The winch drum of a cargo drone is bolted at one end to its gear motor, which drives it and holds it lengthwise, and needs a fixed support at the other. That end of the drum holds a ball bearing, 25 × 47 × 12 mm, flush with the drum's face. The support is put in from outside through a 50 mm bore in the winch frame's wall, which is 5 mm thick and has four M5 threads on a 64 mm circle. The bearing's near face lies 11 mm inward from the wall's outer face. The line pulls with at most 1,470 N, always from the same direction, while the drum turns. Two hundred a year are needed, and the weight counts.

Even if this end took the whole 1,470 N, the bending where the journal begins would be about 10 N m, or 7 MPa. The bearing's bore sets the diameter, not strength, so aluminium does, and the axle is turned from 7075 in one piece.

The pull doesn't turn with the drum, so it always presses on the same side of the bearing's inner ring, and the ring has no tendency to creep. The journal can therefore be a sliding fit, 24.98 mm, and the axle goes in by hand after the drum is in place.

A 31 mm shoulder keeps clear of the turning parts and ends 10 mm in from the flange, 1 mm short of the bearing, so that the ring can find its own place on the journal. At 11 mm it would stand just where the bearing begins, and leave no play endways: if the frame came out a few tenths narrow or the drum long, the four screws would press the shoulder against the bearing and the gear motor. Behind the shoulder a 49.94 mm register centres the axle in the wall. A flange 76 mm across and 5 mm thick carries the four screws, in 5.5 mm holes.

The model, in FreeCAD:

```python
"""Drum axle. z runs outward from the middle of the drum: the bearing's near face is at z = 29, the wall's outer face at z = 40."""

import math
import FreeCAD as App
import Part
from FreeCAD import Vector

DRUM_HALF = 29
WINCH_W = 80
AXLE_CIRCLE = 64
THREAD = {3: (0.5, 2.5, 3.4), 4: (0.7, 3.3, 4.5), 5: (0.8, 4.2, 5.5), 6: (1, 5, 6.6), 8: (1.25, 6.8, 9), 10: (1, 9, 11), 12: (1.75, 10.2, 13.5), 16: (1.5, 14.5, 17.5)}
Z = Vector(0, 0, 1)


def polar(r, angle):
    return r * math.cos(math.radians(angle)), r * math.sin(math.radians(angle))


def circle(d, count, first=0):
    return [polar(d / 2, first + 360 * k / count) for k in range(count)]


def holes(shape, places, d, depth):
    return shape.cut([Part.makeCylinder(d / 2, depth, p, -Z) for p in places])


def clear(shape, places, d, depth):
    return holes(shape, places, THREAD[d][2], depth)


def turned(profile):
    """Revolves (radius, z) corners about z."""
    points = [Vector(r, 0, z) for r, z in profile]
    face = Part.Face(Part.makePolygon(points + points[:1]))
    return face.revolve(Vector(0, 0, 0), Z, 360)


WINCH_HALF = WINCH_W / 2
RING_PLAY = 1                   # from the bearing to the shoulder, so that the screws can't press on the ring
DRUM_AXLE = [(12, DRUM_HALF - 12), (12.49, DRUM_HALF - 11), (12.49, DRUM_HALF + RING_PLAY), (15.5, DRUM_HALF + RING_PLAY), (15.5, WINCH_HALF - 6), (24.4, WINCH_HALF - 6), (24.97, WINCH_HALF - 5.4),
             (24.97, WINCH_HALF), (38, WINCH_HALF), (38, WINCH_HALF + 4), (37, WINCH_HALF + 5)]

axle = turned([*DRUM_AXLE, (0, DRUM_AXLE[-1][1]), (0, DRUM_AXLE[0][1])])
axle = clear(axle, [Vector(*p, WINCH_HALF + 5) for p in circle(AXLE_CIRCLE, 4)], 5, 5)

result = axle
Part.show(result)
```
